- Hangs at the end of a palletizing robot's forearm and carries the tool's drive. A rod keeps it level.
- Datum: pivot axis and the forearm's middle plane.
- Forearm: its end is 92 mm wide and 88 across, and swings from 10° up to 90° down.
- Pivot shaft: 45 mm; its head is screwed to the near face, 83 out, by six M5 on a 59 circle. On the far face, also 83 out, a 38 mm locknut needs 18 mm of depth under a cap with six M4 on a 56 circle. In the far cheek the shaft is thinner and runs in a 45 mm sleeve, which an M8 set screw through the cheek's rim holds without play.
- Gearhead: vertical axis 180 ahead; 108 mm body, eight M6 on a 121 circle, bolted up from below at 78 under the pivot. Its 80 mm square motor starts 37 under the pivot, with plugs toward the far side.
- Rod pin: 25 mm, pressed 20 deep at 198 ahead and 176 up, near face 83 out; 2 kN.
- Slip ring under the tool flange: a shoulder screw with M8 thread keeps its stator from turning. It hangs from the gearhead's seat face, 86 behind the gearhead's axis.
- Cable clip: one M6 on top of the far cheek, over the pivot and 58 out.
- Zero mark of J4, the tool's vertical axis: a rib on the near face, 180 ahead, with which a pin in the tool flange is lined up.
- 40 kg tool, 360 N m about the vertical axis.
- 200 a year.

Pivot, rod pin and gearhead lie in three directions and must keep their places under shock. One ductile iron casting, sand-cast round a core, holds them all.

Two cheeks 30 mm thick stand 100 mm apart. That leaves 4 mm on each side of the forearm and 10 mm beside the motor. Only the near cheek rises to the rod pin, since the rod runs on that side. The far cheek stays low beside the motor, so the plugs and their cables come out over it. A window in the near cheek takes out metal between pivot, pin and floor.

The floor is 40 mm deep at the gearhead. A 12 mm length of its bore is finished to 108 mm and centres the drive; the rest is 1 mm smaller than that fit and clears the narrower top of the gearhead.

The pivot bore runs through both cheeks in one pass. On the far side a 47 mm recess, 18 deep, hides the locknut. The pin's seat is 22 mm long, with a counterbore behind for its washer.

The part in FreeCAD (millimetres):

```python
"""Wrist housing. The pivot axis is Z, toward the near side, from the forearm's middle plane; Y is up and -X ahead."""

import math

import FreeCAD as App
import Part
from FreeCAD import Vector

PITCH = {3: 0.5, 4: 0.7, 5: 0.8, 6: 1.0, 8: 1.25, 10: 1.5, 12: 1.75, 14: 2.0, 16: 2.0}
DRAFT = 1.5  # of all sand castings
SLOPE = math.tan(math.radians(DRAFT))
LEAD_IN = 0.8  # chamfer at the mouth of each seat
EDGE_BREAK = 0.5  # chamfer on cut edges that a hand meets
X, Y, Z = Vector(1, 0, 0), Vector(0, 1, 0), Vector(0, 0, 1)


def eye(x, y, r):
    """A circle that an outline wraps; a plain (x, y, r) is a rounded corner."""
    return (x, y, r, True)


def polar(r, angle):
    return (r * math.cos(math.radians(angle)), r * math.sin(math.radians(angle)))


def ring(d, count, start=0.0):
    return [polar(d / 2, start + 360 * k / count) for k in range(count)]


def plane(origin, x_dir, z_dir):
    return App.Placement(origin, App.Rotation(x_dir, z_dir.cross(x_dir), z_dir, "ZXY"))


def above(z, x=0.0, y=0.0):
    return plane(Vector(x, y, z), X, Z)


def below(z, x=0.0, y=0.0):
    return plane(Vector(x, y, z), X, -Z)


def radial(r, angle, z):
    """A face on the rim of a hub."""
    return plane(Vector(*polar(r, angle), z), Z, Vector(*polar(1, angle), 0))


def tap_drill(d):
    return round(d - PITCH[d] + 0.01, 1)


# Each hole table is (face, spots, profile): the face is the plane of the mouths, z out of the metal,
# and the profile is (diameter, z) from the mouth down to the floor.
CENTRE = [(0, 0)]


def tapped(face, spots, d, depth):
    """A blind thread's core hole goes three pitches deeper."""
    core = tap_drill(d)
    return face, spots, [(d, 0), (d, -depth), (core, -depth), (core, -depth - 3 * PITCH[d])]


def milled(face, d, depth, spots=CENTRE):
    return face, spots, [(d, 0), (d, -depth)]


def tapped_through(face, spots, d, depth):
    return milled(face, d, depth, spots)


def bored(face, d, depth, spots=CENTRE):
    """An H7 seat with a lead-in."""
    return face, spots, [(d + 2 * LEAD_IN, 0), (d, -LEAD_IN), (d, -depth)]


HORN = (-198, 176)  # from the pivot to the rod's pin
J4_X = -180
REDUCER_BODY, REDUCER_CIRCLE, REDUCER_COUNT = 108, 121, 8
CASE_BOLTS = ring(REDUCER_CIRCLE, REDUCER_COUNT, 180 / REDUCER_COUNT)


PIN_D = 25
PIN_SEAT = 22
PIN_BACK_D = 32
EYE_R = 39
ROD_BEARING = (20, 47, 18)
CAP_SPOTS = ring(56, 6, 30)


def pin_holes(front, back, spot):
    """A rod pin's bore from the front, and the counterbore for its washer from the back."""
    return bored(above(front, *spot), PIN_D, PIN_SEAT + 1), milled(below(back, *spot), PIN_BACK_D, front - back - PIN_SEAT)


WRIST_HALF, WRIST_IN, WRIST_BOSS, WRIST_FLOOR, WRIST_UNDER = 80, 50, 83, -38, -78
WRIST_NEAR = [(-256, -72, 10), (-100, -72, 40), eye(0, 0, 43), (-48, 48, 40), (-160, 140, 40), eye(*HORN, EYE_R), (-246, 120, 200)]
WRIST_FAR = [(-256, -72, 10), (-100, -72, 40), eye(0, 0, 43), (-125, -30, 40), (-254, -30, 10)]
WRIST_WINDOW = [(-203, -36, 6), (-136, -36, 10), (-66, 12, 4), (-200, 122, 5)]
WRIST_SHAFT_D, WRIST_NUT_DEPTH = 45, 18
WRIST_HEAD_SPOTS = ring(59, 6, 30)
WRIST_PIVOT = [bored(above(WRIST_BOSS), WRIST_SHAFT_D, 2 * WRIST_BOSS - WRIST_NUT_DEPTH + 0.5), tapped(above(WRIST_BOSS), WRIST_HEAD_SPOTS, 5, 12)]
HORN_PIN = pin_holes(WRIST_BOSS, WRIST_IN, HORN)
WRIST_NUT_ROOM = [bored(below(-WRIST_BOSS), ROD_BEARING[1], WRIST_NUT_DEPTH), tapped(below(-WRIST_BOSS), CAP_SPOTS, 4, 10)]
WRIST_SEAT_FACE = plane(Vector(J4_X, WRIST_UNDER, 0), X, -Y)
WRIST_DRIVE_SEAT = [
    bored(WRIST_SEAT_FACE, REDUCER_BODY, 12),
    milled(plane(Vector(J4_X, WRIST_UNDER + 12, 0), X, -Y), REDUCER_BODY - 1, 38),
    tapped(WRIST_SEAT_FACE, CASE_BOLTS, 6, 14),
]
WRIST_CLIP = tapped(plane(Vector(0, 43 - 58 * SLOPE, -58), Vector(0, SLOPE, 1), Vector(0, 1, -SLOPE)), CENTRE, 6, 10)
WRIST_LOCK_AT = (-30, -57)
WRIST_LOCK = tapped_through(radial(42, *WRIST_LOCK_AT), CENTRE, 8, 21)  # its screw takes up the last play of the sleeve
WRIST_MARK = (-68, -40, 8, 2)  # from, to, width, height: the rib that J4's zero pin is lined up with
TORQUE_PIN_R = 86
TORQUE_PIN_HOLE = tapped(WRIST_SEAT_FACE, [(TORQUE_PIN_R, 0)], 8, 16)


def spin(vector, angle):
    return App.Rotation(Z, angle).multVec(vector)


def find_bends(points, inset=0.0):
    """The arcs of an outline, moved inward by inset: (centre, turn, [start, middle, end]) for each point."""
    count = len(points)
    centres = [Vector(p[0], p[1], 0) for p in points]
    radii = [p[2] if len(p) > 3 else 0 for p in points]
    ways = []
    for k in range(count):
        span = centres[(k + 1) % count] - centres[k]
        lean = math.degrees(math.asin((radii[(k + 1) % count] - radii[k]) / span.Length))
        ways.append(spin(span * (1 / span.Length), -lean))
    bends = []
    for k, point in enumerate(points):
        come, go = ways[k - 1], ways[k]
        r = point[2]
        turn = math.degrees(math.atan2(come.cross(go).z, come.dot(go)))
        outward = Vector(come.y, -come.x, 0)
        if len(point) > 3:
            centre, turn, side = centres[k], turn % 360, 1
        else:
            side = math.copysign(1, turn)
            centre = centres[k] - come * (r * math.tan(math.radians(abs(turn) / 2))) - outward * (side * r)
        spoke = outward * (side * r - inset)
        bends.append((centre, turn, [centre + spin(spoke, turn * share) for share in (0, 0.5, 1)]))
    return bends


def outline(points, inset=0.0):
    """A face whose lines run anticlockwise round eyes and rounded corners."""
    arcs = [bend[2] for bend in find_bends(points, inset)]
    edges = []
    for k, arc in enumerate(arcs):
        edges.append(Part.Arc(*arc).toShape())
        edges.append(Part.makeLine(arc[2], arcs[(k + 1) % len(arcs)][0]))
    return Part.Face(Part.Wire(edges))


def oblong(x0, x1, y0, y1, r):
    return [(x0, y0, r), (x1, y0, r), (x1, y1, r), (x0, y1, r)]


def half_slab(points, half, edge, side=1):
    """One side of a casting: the outline drawn from the parting with draft, its edge rounded."""
    inset = half * SLOPE
    rise = Vector(0, 0, half)
    foot = find_bends(points)
    top = [[p + rise for p in bend[2]] for bend in find_bends(points, inset)]
    faces = [outline(points), outline(points, inset).translated(rise)]
    for k, (centre, turn, arc) in enumerate(foot):
        # a cone round each bend, then a flat to the next one
        slant = Part.makeLine(arc[0], top[k][0])
        faces.append(slant.revolve(centre, Vector(0, 0, math.copysign(1, turn)), abs(turn)))
        after = (k + 1) % len(foot)
        flat = [arc[2], foot[after][2][0], top[after][0], top[k][2], arc[2]]
        faces.append(Part.Face(Part.makePolygon(flat)))
    slab = Part.makeSolid(Part.makeShell(faces))
    slab = slab.makeFillet(edge, [e for e in slab.Edges if e.CenterOfMass.z > half - 0.01])
    return slab if side > 0 else slab.mirror(Vector(0, 0, 0), Z)


def drafted_rib(width, low, high, height, r, edge):
    """A rib along Y with draft, round corners and a rounded top edge: its section is swept round a core."""
    ring_r = r - (height - edge) * SLOPE - edge / math.cos(math.radians(DRAFT))
    bend = [Vector(ring_r, 0, height - edge) + Vector(x, 0, z) for x, z in (polar(edge, a) for a in (DRAFT, 45 + DRAFT / 2, 90))]
    section = Part.Face(Part.Wire([
        Part.makeLine(Vector(0, 0, 0), Vector(r, 0, 0)),
        Part.makeLine(Vector(r, 0, 0), bend[0]),
        Part.Arc(*bend).toShape(),
        Part.makeLine(bend[2], Vector(0, 0, height)),
        Part.makeLine(Vector(0, 0, height), Vector(0, 0, 0)),
    ]))
    x, y0, y1 = width / 2 - r, low + r, high - r
    corners = [Vector(x, y1, 0), Vector(-x, y1, 0), Vector(-x, y0, 0), Vector(x, y0, 0)]
    pieces = []
    for k, corner in enumerate(corners):
        face = section.rotated(Vector(0, 0, 0), Z, 90 * k).translated(corner)
        pieces.append(face.revolve(corner, Z, 90))
        pieces.append(face.extrude(corners[k - 1] - corner))
    core = Part.makeBox(2 * x, y1 - y0, height, Vector(-x, y0, 0))
    return core.multiFuse(pieces).removeSplitter()


def faced_boss(face, r, depth):
    """A drafted round boss whose top is the face; a hand meets it, so its edge is broken."""
    boss = Part.makeCone(r + depth * SLOPE, r, depth, Vector(0, 0, -depth))
    boss = boss.makeChamfer(EDGE_BREAK, [e for e in boss.Edges if e.CenterOfMass.z > -0.01])
    return boss.transformed(face.toMatrix())


def prism(points, face, start, end):
    solid = outline(points).translated(Vector(0, 0, start)).extrude(Vector(0, 0, end - start))
    return solid.transformed(face.toMatrix())


def turned(points):
    """Revolves a profile of (diameter, z) about Z."""
    corners = [Vector(d / 2, 0, z) for d, z in points]
    return Part.Face(Part.makePolygon(corners + corners[:1])).revolve(Vector(0, 0, 0), Z, 360)


def cut_holes(shape, *tables):
    for face, spots, profile in tables:
        hole = turned([(0, 0), *profile, (0, profile[-1][1])])
        places = [face * App.Placement(Vector(x, y, 0), App.Rotation()) for x, y in spots]
        shape = shape.cut([hole.transformed(place.toMatrix()) for place in places])
    return shape.removeSplitter()


def wrist_skin():
    low, high, width, height = WRIST_MARK
    mark = drafted_rib(width, low, high, height + 4, 3, 1)
    skin = half_slab(WRIST_NEAR, WRIST_HALF, 6)
    for piece in (
        half_slab(WRIST_FAR, WRIST_HALF, 6, -1),
        faced_boss(above(WRIST_BOSS), 38, 14),
        faced_boss(below(-WRIST_BOSS), 38, 14),
        faced_boss(above(WRIST_BOSS, *HORN), 28, 8),
        faced_boss(WRIST_SEAT_FACE, 72, 16),
        mark.translated(Vector(J4_X, 0, WRIST_HALF - 4)),
        faced_boss(plane(Vector(J4_X + TORQUE_PIN_R - 6, WRIST_UNDER, 0), X, -Y), 23, 24),
    ):
        skin = skin.fuse(piece).removeSplitter()
    return skin


def wrist_room():
    origin = Vector(0, 0, 0)
    along = prism(oblong(WRIST_FLOOR, 300, -WRIST_IN, WRIST_IN, 6), plane(origin, Y, X), -320, 0)
    across = prism(oblong(-62, 120, -WRIST_IN, WRIST_IN, 10), plane(origin, X, -Y), -300, 150)
    window = prism(WRIST_WINDOW, plane(origin, X, Z), 0, WRIST_HALF + 30)
    return along.fuse(across).fuse(window).removeSplitter()


wrist = wrist_skin().cut(wrist_room())
wrist = cut_holes(wrist, *WRIST_PIVOT, *HORN_PIN, *WRIST_NUT_ROOM, *WRIST_DRIVE_SEAT, TORQUE_PIN_HOLE, WRIST_CLIP, WRIST_LOCK)

result = wrist
Part.show(result)
```
